- Inner half of a toy robot's right track pod; it carries the drive. 100,000 a year.
- Datum: floor z = 0, neck axis x = y = 0, front −y, right −x.
- Side outline (y, z): −42.5, 18; −38, 4.5; 57, 4.5; 66.5, 16; 44.5, 40.3; −11.5, 40.3; −28, 30.6. Inner face x −37.5, seam with the outer half x −55.5.
- Chassis: 2 mm screws from above at x −33.4, onto bosses at (y, z) −16.8, 13.5; 13.2, 10; 20.3, 19.5.
- Outer half: 4 mm bosses ending at x −57, at −32.8, 14.5; 55, 19.5; 42.5, 32.
- Gearbox: back at x −41.3; motor sleeve 22.6 mm across, 17.6 over its flats, at −3, 16; axle end at 29.5, 16; 4 mm spigot at 18.5, 16.
- Idler pins, 2 × 16 mm, from x −43.5: −24, 7.5; 49.5, 9.5.
- Sole below and top panel above start at x −41.
- Load: 70 N outward at the nose, 116 N at the front chassis screw.

The pull on the nose governs. The front lug takes 116 N through (4.7 − 2.3) × 3 = 7.2 mm² beside its screw hole, 16 MPa on average. ABS bears that, though the lug's corners see more and need a trial.

The inner wall is flat, 1.6 mm thick and has a large hole for the motor, so it would bend. Upright and level 1 mm ribs back the front lug, a 0.9 mm rib above the gearbox runs from the nose to the upper rear screw, deepest at the front, and a raised rim 1.1 mm thick surrounds the hole.

The outer half's bosses enter sockets on the screw wells. Only the front socket fits closely, with 0.1 mm of play; the two far ones have 0.6 mm, because a moulding this long shrinks unevenly. A tongue guides the seam.

Pads and a seat support the gearbox and the axle's end. The idler pins press into blind holes. The edges of the long windows lean 3 degrees, so the mould can shut on them without galling.

The part in CadQuery (millimetres):

```python
"""Right pod inner."""

import math
import cadquery as cq

WALL = 1.6  # shells
DRAFT = 0.7  # degrees on bosses and ribs
SHUT_OFF = 3  # degrees on the edges of long windows, where the halves of a mould shut on each other
LIP_FROM, LIP_HIGH = 0.8, 0.8  # tongue round the seams of head, torso and pods
GROOVE_WIDE, GROOVE_DEEP = 0.5, 0.3  # panel lines
SMALL, LARGE = 2.0, 2.6  # thread-forming screws
WELL = {SMALL: 4.3, LARGE: 5.4}  # room for a screw's head
WELL_WALL, WELL_FLOOR = 1.1, 1.5
PIN = 2.0  # steel pins and axles
PIN_SNUG = 1.98
LEAD = 0.4  # chamfer at the mouth of seats and sockets
TUB_END_Z = 13.5
POD = ((-42.5, 18, 3.2), (-38, 4.5, 3.2), (57, 4.5, 6), (66.5, 16, 5), (44.5, 40.3, 3.2), (-11.5, 40.3, 3.2), (-28, 30.6, 40))
POD_BOTTOM, POD_TOP, POD_INNER_X, POD_SEAM_X, POD_EDGE = 4.5, 40.3, 37.5, 55.5, 2.4
POD_LINE = ((-35, 28.5), (-26, 19.6))
POD_SCREWS = [(-32.8, 14.5), (55, 19.5), (42.5, 32)]  # all clear of the torso
POD_JOINT_X, POD_BOSS_D, POD_SOCKET = 57, 4, 1.5  # the outer half's bosses enter sockets on the inner half's wells
POD_SOCKET_PLAY = (0.1, 0.6, 0.6)  # the front socket and the tongue locate the halves; the far ones leave room for shrinkage
LUG_X, LUG_T = 33.4, 3
LUGS = ((-16.8, TUB_END_Z, 4.7), (13.2, 10, 6.2), (20.3, 19.5, 6.2))  # y, z and width of the pod's three fixings to the cross member
BULKHEAD_X, BULKHEAD_Y = 48, -15.6  # ribs behind the front lug
STRINGER_Z, STRINGER_T, STRINGER_X = 29.5, 0.9, (52, 42)  # a rib above the gearbox, deepest at the front lug, stiffens the flat inner wall
SLEEVE_ROOM, SLEEVE_RIM = 1.34, 1.1  # the hole for the motor's sleeve, from the can, and the raised rim round it
TRACK_X = (41, 65)  # sole and top panel
PANEL_Y = (-10.4, 42.9)
PANEL_Z = 38.8
SOLE = ((-40.6, 13.9), (-37.7, 6), (-34.4, 3.6), (55.5, 3.6), (58.7, 6), (64.2, 13.9))
SOLE_SIDE_Z = 7.6
SOLE_HOOKS_Y = (-17.7, 44)
HOOK_WIDE = 3
HOOK_PLAY = 0.1
MOTOR_X, MOTOR_Y = 41.3, -3
MOTOR_D = 20.1
MOTOR_FLATS = 15.1
MODULE = 0.5
STAGES = ((8, 32), (10, 36), (10, 34))  # 49:1
SHAFTS = tuple(sum(MODULE * (a + b) / 2 for a, b in STAGES[:k + 1]) for k in range(len(STAGES)))
WHEEL_D = 32
IDLER_D, IDLER_X, IDLER_WIDE, IDLER_PIN = 15, 51.5, 5, 16
IDLERS = ((-24, IDLER_D / 2), (49.5, IDLER_D / 2 + 2))  # y, z; the rear one only stops the robot tipping back, so the tyres keep their load at a 2 mm edge either way
AXLE_Z, AXLE_Y = WHEEL_D / 2, MOTOR_Y + SHAFTS[-1]
AXES = {"x": cq.Vector(1, 0, 0), "y": cq.Vector(0, 1, 0), "z": cq.Vector(0, 0, 1)}


def spot(axis, s, u, v):
    return cq.Vector(*{"x": (s, u, v), "y": (u, s, v), "z": (u, v, s)}[axis])


def slope(length, draft=DRAFT):
    return abs(length) * math.tan(math.radians(draft))


def rod(axis, at, start, end, d, draft=0.0):
    """A round feature of diameter d at its start; it widens toward its end by the draft."""
    base, way, length = spot(axis, start, *at), AXES[axis] * (end - start), abs(end - start)
    if not draft:
        return cq.Workplane(obj=cq.Solid.makeCylinder(d / 2, length, base, way))
    return cq.Workplane(obj=cq.Solid.makeCone(d / 2, d / 2 + slope(length, draft), length, base, way))


def corners(axis, s, points, grow=0.0):
    """A closed outline through corners (u, v) or (u, v, radius), moved outward by grow."""
    flat = [cq.Vector(p[0], p[1], 0) for p in points]
    turn = math.copysign(1, sum(a.cross(b).z for a, b in zip(flat, flat[1:] + flat[:1])))
    place = lambda p: spot(axis, s, p.x, p.y)
    ends, edges = [], []
    for k, p in enumerate(flat):
        a, b = (p - flat[k - 1]).normalized(), (flat[(k + 1) % len(flat)] - p).normalized()
        p = p + cq.Vector(a.y + b.y, -a.x - b.x, 0) * (turn * grow / (1 + a.dot(b)))
        if len(points[k]) > 2:
            r, half = max(points[k][2] + grow * math.copysign(1, turn * a.cross(b).z), 0.3), math.acos(a.dot(b)) / 2
            ends.append((p - a * (r * math.tan(half)), p + (b - a).normalized() * (r / math.cos(half) - r), p + b * (r * math.tan(half))))
        else:
            ends.append((p,))
    for here, ahead in zip(ends, ends[1:] + ends[:1]):
        if len(here) > 1:
            edges.append(cq.Edge.makeThreePointArc(*map(place, here)))
        edges.append(cq.Edge.makeLine(place(here[-1]), place(ahead[0])))
    return cq.Wire.assembleEdges(edges)


def prism(axis, points, start, end, grow=0.0, draft=0.0):
    """An outline at start, drawn out to end; it widens on the way by the draft."""
    first = corners(axis, start, points, grow)
    if not draft:
        return cq.Workplane(obj=cq.Solid.extrudeLinear(first, [], AXES[axis] * (end - start)))
    last = corners(axis, end, points, grow + slope(end - start, draft))
    return cq.Workplane(obj=cq.Solid.makeLoft([first, last], True))


def rect(us, vs):
    return [(us[0], vs[0]), (us[1], vs[0]), (us[1], vs[1]), (us[0], vs[1])]


def around(middle, size):
    return middle - size / 2, middle + size / 2


def rib(axis, us, vs, start, end, draft=DRAFT):
    return prism(axis, rect(us, vs), start, end, draft=draft)


def tapered(axis, us, vs, at, start, end):
    """A lug that has its size where its screw passes, and widens from start to end."""
    return prism(axis, rect(us, vs), start, end, -slope(at - start, 0.55), 0.55)


def strip(points, width):
    """The outline of a band of even width along a line of points."""
    flat = [cq.Vector(u, v, 0) for u, v in points]
    ways = [(b - a).normalized() for a, b in zip(flat, flat[1:])]
    sides = [cq.Vector(a.y + b.y, -a.x - b.x, 0) * (width / 2 / (1 + a.dot(b))) for a, b in zip(ways[:1] + ways, ways + ways[-1:])]
    return [(q.x, q.y) for q in (*(p + n for p, n in zip(flat, sides)), *(p - n for p, n in zip(flat[::-1], sides[::-1])))]


def turned(points, base, way):
    """A section (radius, depth) revolved about a line from base."""
    solid = cq.Workplane("XZ").polyline(points).close().revolve(360, (0, 0, 0), (0, 1, 0)).val()
    return cq.Workplane(obj=solid.moved(cq.Plane(base, None, way).location))


def seat(axis, at, face, floor, d, draft=0.55, lead=LEAD):
    """A bore of diameter d at its floor, with draft and a lead-in."""
    deep = abs(floor - face)
    r = d / 2 + slope(deep - lead, draft)
    section = [(0, -0.01), (r + lead, -0.01), (r, lead), (d / 2, deep), (0, deep)]
    return turned(section, spot(axis, face, *at), AXES[axis] * (floor - face))


def well_tube(axis, at, face, mouth, screw=SMALL, wall=WELL_WALL):
    return rod(axis, at, face, mouth, WELL[screw] + 2 * wall, DRAFT)


def well_bore(axis, at, face, mouth, screw=SMALL):
    """The deep seat of a screw's head, and the hole for its shank."""
    r, deep = WELL[screw] / 2, abs(mouth - face)
    section = [(0, -0.01), (screw / 2 + 0.15, -0.01), (screw / 2 + 0.15, WELL_FLOOR), (r, WELL_FLOOR), (r + slope(deep), deep), (0, deep)]
    return turned(section, spot(axis, face, *at), AXES[axis] * (mouth - face))


def pod_body(depth=0.0):
    """The inner half of the left pod, or what lies depth under its surface."""
    body = prism("x", POD, POD_SEAM_X + depth / 10, POD_INNER_X + depth, -depth, -DRAFT)
    return body.faces("<X").edges().fillet(POD_EDGE - depth)


def track_openings():
    """Where sole and top panel lie between the halves; the openings have their size at the seam."""
    windows = rect((-60, 80), (-10, SOLE[0][1] + 0.05)), rect((PANEL_Y[0] - 0.05, PANEL_Y[1] + 0.05), (PANEL_Z - 2, 60))
    rim = TRACK_X[0] - 0.1
    return [prism("x", window, rim, POD_SEAM_X + 2, -slope(rim - POD_SEAM_X, SHUT_OFF), SHUT_OFF) for window in windows]


def pod_half():
    wall = 30
    hollow = pod_body(WALL)
    half = pod_body().cut(hollow)
    line = prism("x", strip(POD_LINE, GROOVE_WIDE), POD_SEAM_X + 1, wall)
    half = half.cut(line.cut(pod_body(GROOVE_DEEP)))
    tongue = prism("x", POD, POD_SEAM_X, POD_SEAM_X + LIP_HIGH, -LIP_FROM - 0.05, -6)
    half = half.union(tongue.cut(prism("x", POD, POD_SEAM_X - 1, POD_SEAM_X + 2, 0.04 - WALL)))
    for opening in track_openings():
        half = half.cut(opening)

    rim, hub, end = TRACK_X[0], IDLER_X - (IDLER_WIDE / 2 + 0.25), IDLER_X - IDLER_PIN / 2
    ledges = [rib("x", around(y, 1.1), (PANEL_Z - 3, PANEL_Z - 0.08), rim + 2.5, wall) for y in (-4, 17, 37)]
    pins = [rod("x", at, hub, wall, 4, 0.55) for at in IDLERS]
    guides = [rib("x", around(y, 1), (POD_BOTTOM + 1, SOLE_SIDE_Z + 0.4), rim - 0.3, wall, 0.55) for y in around(SOLE_HOOKS_Y[0], HOOK_WIDE + 2 * HOOK_PLAY + 1)]  # keep the sole from sliding
    outside = cq.Workplane("YZ", origin=(wall - 1, 0, 0)).rect(400, 400).extrude(rim - 0.2 - (wall - 1)).cut(pod_body(WALL / 2))
    for feature in ledges + pins + guides:
        half = half.union(feature.cut(outside))
    for at in IDLERS:
        half = half.cut(seat("x", at, hub, end, PIN_SNUG, 0))
    for at in IDLERS:
        half = half.cut(rod("x", at, end + 0.1, wall, PIN - 0.4, -0.55).intersect(hollow))  # cored on to the wall, behind the pin's shoulder
    return half


def motor_outline(z, grow):
    """The flatted can of the motor, in the gearbox's frame."""
    r, flat = MOTOR_D / 2 + grow, MOTOR_FLATS / 2 + grow
    half = math.sqrt(r**2 - flat**2)
    return (
        cq.Workplane(GEARBOX)
        .workplane(offset=z)
        .moveTo(-half, -flat)
        .lineTo(half, -flat)
        .threePointArc((r, 0), (half, flat))
        .lineTo(-half, flat)
        .threePointArc((-r, 0), (-half, -flat))
        .close()
        .val()
    )


def can(start, end, grow, draft=0.0):
    wires = [motor_outline(start, grow), motor_outline(end, grow + slope(end - start, draft))]
    return cq.Workplane(obj=cq.Solid.makeLoft(wires, True))


GEARBOX = cq.Plane((MOTOR_X, MOTOR_Y, AXLE_Z), (0, 1, 0), (1, 0, 0))


def make_left_pod_inner():
    half = pod_half()
    mouth, lug_z = POD_JOINT_X + POD_SOCKET, LUGS[0][1] + LUG_T / 2
    for at, play in zip(POD_SCREWS, POD_SOCKET_PLAY):
        socket = seat("x", at, mouth, POD_JOINT_X, POD_BOSS_D + play, lead=0.45 - play / 2)
        half = half.union(well_tube("x", at, mouth, POD_INNER_X + 0.5).cut(socket))

    (deep, shallow), (front, rear) = STRINGER_X, (POD[0][0], POD_SCREWS[2][0])
    taper = prism("z", [(30, front), (deep, front), (deep, MOTOR_Y), (shallow, rear), (30, rear)], 0, POD_TOP)
    skin = pod_body(WALL / 2)
    for feature in (
        rib("x", around(BULKHEAD_Y, 1), (SOLE_SIDE_Z + 2.5, POD_TOP), BULKHEAD_X, POD_INNER_X, 0.55),
        rib("x", (front, BULKHEAD_Y), around(lug_z, 1), BULKHEAD_X - 0.5, POD_INNER_X, 0.55),
        rib("x", (front, rear + 1), around(STRINGER_Z, STRINGER_T), deep + 0.5, POD_INNER_X, 0.55).intersect(taper),
        can(-0.4, -4, SLEEVE_ROOM + SLEEVE_RIM, DRAFT),
    ):
        half = half.union(feature.intersect(skin))

    for s in (1, -1):
        half = half.union(rod("x", (AXLE_Y + 4, AXLE_Z + s * 6), MOTOR_X - 0.05, POD_INNER_X + 0.5, 2.5, DRAFT))  # pads behind the gearbox
    half = half.union(rod("x", (AXLE_Y, AXLE_Z), MOTOR_X - 0.1, POD_INNER_X + 0.5, 3.8, DRAFT))  # the axle's end bears here
    half = half.union(rod("x", (MOTOR_Y + SHAFTS[1], AXLE_Z), MOTOR_X - 0.3, POD_INNER_X + 0.5, 6.4, DRAFT))  # seat of the gearbox's spigot
    half = half.cut(rod("x", (MOTOR_Y + SHAFTS[1], AXLE_Z), POD_INNER_X + WALL, MOTOR_X, 4.2))

    for y, z, wide in LUGS:
        front, rear = around(y, wide)
        lug = prism("z", [(POD_INNER_X + 0.5, front - 0.08), (LUG_X - 3.1, front, 2), (LUG_X - 3.1, rear, 2), (POD_INNER_X + 0.5, rear + 0.08)], z - 1, z + LUG_T + 1)
        half = half.union(lug.intersect(tapered("x", (-30, 30), (z, z + LUG_T), LUG_X, LUG_X - 4, POD_INNER_X + 1)))
        half = half.cut(rod("z", (LUG_X, y), z - 1, z + LUG_T + 1, SMALL + 0.3))

    half = half.cut(can(0.3, -6, SLEEVE_ROOM, DRAFT))
    for at in POD_SCREWS:
        half = half.cut(well_bore("x", at, POD_JOINT_X, POD_INNER_X - 1))
    return half


piece = make_left_pod_inner()

result = piece.mirror("YZ")
```
